Sparks and steel dust must not enter a torch lifter from the side. Design the closure for its plain side, the one without a switch.

Measure depth y from the lifter's back and height z from the lower end of its base. The base is 35 mm deep and 420 mm long. End blocks 75 mm deep close it from z = −20 to 0 and from z = 420 to 445. A flat front cover lies on the blocks at y = 75. The base's side has two M4 threads, 8 mm deep, at y = 17.5, z = 90 and 300. The lifter's back bolts to a flat plate at y = 0.

A moving shutter passes 3 mm outside the base's side, from y = 63 forward. There is no load but handling. Yearly need: 40.

The opening is flat, so a flat sheet closes it: S235, laser-cut and powder-coated. Steel stands up to sparks, where a plastic sheet would burn through.

Thickness is settled by the shutter. 2 mm leaves 1 mm of running clearance and is still stiff over the span between the end blocks.

The sheet covers z = −20 to 445, the full height over both blocks, and reaches forward to y = 75, flush with their front faces. At the back it starts at y = 1, so it can't hold the lifter off its mounting plate. Corners have a 4 mm radius.

Two 4.5 mm holes match the base's threads. Both screws sit at y = 17.5, well behind the shutter's path, so their heads may stand proud.

The part in CadQuery (millimetres):

```python
"""Lifter side."""

import cadquery as cq

LIGHT_SHEET = 2


def grid(xs, ys):
    return [(x, y) for x in xs for y in ys]


CLEAR = {3: 3.4, 4: 4.5, 5: 5.5, 6: 6.6, 8: 9, 10: 11, 12: 13.5, 16: 17.5, 20: 22}
LIFT_DEEP = 35
LIFT_LONG = 420
END_DEEP, END_BLOCK_THICK, BEARING_BLOCK_THICK = 75, 20, 25
BEARING_TOP = LIFT_LONG + BEARING_BLOCK_THICK
LIFT_SIDE_Z = (90, 300)


def rectangle(xs, ys, corner):
    return (
        cq.Sketch()
        .push([(sum(xs) / 2, sum(ys) / 2)])
        .rect(xs[1] - xs[0], ys[1] - ys[0])
        .reset()
        .vertices()
        .fillet(corner)
        .reset()
    )


LIFT_SIDE_SCREWS = grid((LIFT_DEEP / 2,), LIFT_SIDE_Z)

profile = (
    rectangle((1, END_DEEP), (-END_BLOCK_THICK, BEARING_TOP), 4)
    .push(LIFT_SIDE_SCREWS)
    .circle(CLEAR[4] / 2, mode="s")
    .reset()
)

result = cq.Workplane("YZ").placeSketch(profile).extrude(LIGHT_SHEET / 2, both=True)
```
